- Draws back the spring piston of a toy launcher once per turn and then lets it go at once. Three turns a second.
- Frame: z along its own axis; it turns on a fixed 2 mm steel pin, clockwise seen from +z. A click rides on the driven teeth and stops it from turning back.
- Driven by a 10-tooth acetal pinion, module 0.6, at 15 mm centre distance, in mesh between z 3.1 and 6.6; the ratio is 4 to 1.
- The piston's rack is module 1, with its pitch line 7 mm from the axis, 4 mm thick (z ±2). It must move about 24 mm against a spring of 4 rising to 10 N, and up to 2 N of drag from the piston's greased ring.
- A cam turns with the gear below z −2.2. Its collar, radii 2.4 to 4.1, reaches 2.8 mm into the gear and has one slot, 1.5 wide, which must stand 47.5° behind the leading rack tooth.
- The case's boss is at z 6.8.
- Greased, indoors. 50,000 a year.

Two gears on one axis do this job, and moulding them as one piece fixes their angle for good. PA6 is tough under the repeated jerk of the release and runs well against the acetal pinion.

The drive gear has 40 teeth of module 0.6 for the 4 to 1, and is 3.5 mm wide. Below it sits a module 1 gear of 14 tooth spaces, whose pitch radius is the required 7 mm. Only seven teeth are there. Seven pitches of 3.14 mm are 22, and run-in and run-out bring the stroke to about 24. The blank half turn frees the piston.

At full draw a tooth takes 10 N from the spring and up to 2 N of drag, so 12 N over 4 mm. With a form factor of 0.27 that is 12 / (4 × 1 × 0.27) = 11 MPa.

A ring-shaped hollow round the bore keeps the middle from becoming a thick lump, and takes the cam's collar. One 1.4 mm web crosses it, so the cam goes on in one position only. The bore is 2.12 mm, free on the pin.

CAD program (CadQuery, mm):

```python
"""Sector gear. Seven teeth draw the piston back by 24; the blank part of the rim lets it go."""

from math import acos, cos, degrees, pi, radians, sin, tan
import cadquery as cq

PIN_DRAFT = 0.6
MODULE = 0.6
SECTOR_TOOTH = (0, 0.95, 1.25, 0.07)
WHEEL_TOOTH = (-0.35, 1.2, 1.25, 0.07)  # long, so that the contact ratio stays over 1.15 with all the play taken up
OUTPUT_Z = 40
GEAR_W = 3.5
GEAR_TOP = 15
GEAR_STEP = 4.2
GEAR_BORE = 2.12
SECTOR_MODULE = 1
SECTOR_Z = 14
SECTOR_TEETH = 7
PISTON_T = 4
CAM_LEAD = 195
CAM_DWELL = 65


def polar(r, angle):
    return r * cos(radians(angle)), r * sin(radians(angle))


def teeth(z, count, form, module=MODULE, only=None):
    """Involute teeth at 20 degrees, the first on +x; with only, a sector of so many."""
    (shift, addendum, dedendum, thinned), pressure, pitch = form, radians(20), module * count / 2
    base, tip, root = pitch * cos(pressure), pitch + module * (addendum + shift), pitch - module * (dedendum - shift)
    involute = lambda a: tan(a) - a
    half = lambda r: degrees((pi / 2 + 2 * shift * tan(pressure) - thinned / module) / count + involute(pressure) - involute(acos(base / r)))
    flank, last = (2 * base + tip) / 3, (only or count) - 1
    outline = cq.Workplane("XY", origin=(0, 0, z)).moveTo(*polar(root, -half(base)))
    for k in range(last + 1):
        mid, following = 360 * k / count, 360 * (k + 1) / count if k < last else 360
        outline = (
            outline.lineTo(*polar(base, mid - half(base)))
            .threePointArc(polar(flank, mid - half(flank)), polar(tip, mid - half(tip)))
            .lineTo(*polar(tip, mid + half(tip)))
            .threePointArc(polar(flank, mid + half(flank)), polar(base, mid + half(base)))
            .lineTo(*polar(root, mid + half(base)))
            .threePointArc(polar(root, (mid + following) / 2), polar(root, following - half(base)))
        )
    return outline.close()


def gear_top(stage):
    """Top face of the gear driven at this mesh, counted from the motor (0 is the first; this gear is at 2)."""
    return GEAR_TOP - stage * GEAR_STEP


OUTPUT_TOP = gear_top(2)
SECTOR_LOW = -PISTON_T / 2 - 0.2


def cam_key():
    """One web across the sector gear's cored ring; it times the cam, whose collar has one slot."""
    return (
        cq.Workplane("XY", origin=(0, 0, SECTOR_LOW))
        .center(3.25, 0)
        .rect(3.5, 1.4)
        .extrude(4.5 - SECTOR_LOW, taper=-PIN_DRAFT)
        .rotate((0, 0, 0), (0, 0, 1), CAM_LEAD + CAM_DWELL / 2)
    )


wheel = teeth(OUTPUT_TOP - GEAR_W, OUTPUT_Z, WHEEL_TOOTH).extrude(GEAR_W)
sector = (
    teeth(SECTOR_LOW, SECTOR_Z, SECTOR_TOOTH, SECTOR_MODULE, SECTOR_TEETH)
    .extrude(OUTPUT_TOP - GEAR_W - SECTOR_LOW)
    .rotate((0, 0, 0), (0, 0, 1), 180)
)
ring = (
    cq.Workplane("XZ")
    .polyline([(2.3, SECTOR_LOW), (2.5, 4), (4, 4), (4.2, SECTOR_LOW)])
    .close()
    .revolve(360, (0, 0), (0, 1))
)

result = (
    wheel.union(sector)
    .cut(ring.cut(cam_key()))
    .faces(">Z")
    .workplane(origin=(0, 0, OUTPUT_TOP))
    .hole(GEAR_BORE)
)
```
